A line sensor board hangs out ahead of a small indoor robot, and this part carries one side of it. Each robot has two, so make it for 600 a year.

Take the first chassis screw as datum. A second M3 screw sits 12 mm behind it. Both pass through 4 mm spacers under the chassis, whose underside is 17 mm above the floor. The sensor board lies on the part's top face and is held by an M3 screw 60 mm ahead of the datum. Sensor bodies hang below the board, beginning 6.4 mm ahead of that screw. Toward the robot's middle, a castor screw's head begins 12 mm from the part's centre line.

Pupils will pick the robot up by the sensor board. Count on one part alone carrying the robot's 5 N, acting 44 mm behind the datum, with the board held fast.

A flat strip does the job: the spacers already put its top at 13 mm, where the board has to lie. I cut it by laser from 3 mm aluminium 5052-H32 and anodise it. It is 15 mm wide, which leaves over 4 mm to the castor screw's head, and 82 mm long: the three screw holes span 72 mm, with 5 mm beyond each end hole. The front end stops 1.4 mm short of the sensors.

The two root holes keep the strip square to the chassis. All three are 3.2 mm, close on M3. Between them lie two 4.5 mm holes, countersunk to 7. The front one, 45 mm ahead of the datum, is the weakest place when the robot is lifted: 5 N × 89 mm / 14 mm³ = 32 MPa, against a yield of well over 150 MPa.

The part in CadQuery (millimetres):

```python
"""Support strip.

x runs rearward from a point 30 mm ahead of the first chassis screw, z up from the underside.
"""

import cadquery as cq

SIDES = (-1, 1)
M3_CLOSE = 3.2
STRIP_W = 15
STRIP_R = 4
STRIP_SPAN = 60
STRIP_END = 5
STRIP_SPARE_SPAN, STRIP_SPARE_HOLE, STRIP_SINK = 30, 4.5, 7
STRIP_Y = -20  # in the robot, from the face of the chassis's front wall; midway between the sensor board's screw and the first chassis screw
STRIP_T, STRIP_ROOT_SPAN = 3, 12  # the second screw at the root keeps the strip square
STRIP_L = STRIP_SPAN + STRIP_ROOT_SPAN + 2 * STRIP_END


def pair(span, x=0):
    return [x + side * span / 2 for side in SIDES]


STRIP_FRONT_Y, STRIP_REAR_Y = pair(STRIP_SPAN, STRIP_Y)
STRIP_ROOT_YS = (STRIP_REAR_Y, STRIP_REAR_Y + STRIP_ROOT_SPAN)


def strip_blank():
    return (
        cq.Workplane("XY", origin=(STRIP_ROOT_SPAN / 2, 0, 0))
        .box(STRIP_L, STRIP_W, STRIP_T, centered=(True, True, False))
        .edges("|Z")
        .fillet(STRIP_R)
        .faces(">Z")
        .workplane(origin=(0, 0, STRIP_T))
        .pushPoints([(y - STRIP_Y, 0) for y in (STRIP_FRONT_Y, *STRIP_ROOT_YS)])
        .hole(M3_CLOSE)
    )


strip = (
    strip_blank()
    .faces(">Z")
    .workplane(origin=(0, 0, STRIP_T))
    .rarray(STRIP_SPARE_SPAN, 1, 2, 1)
    .cskHole(STRIP_SPARE_HOLE, STRIP_SINK, 90)
)

result = strip
```
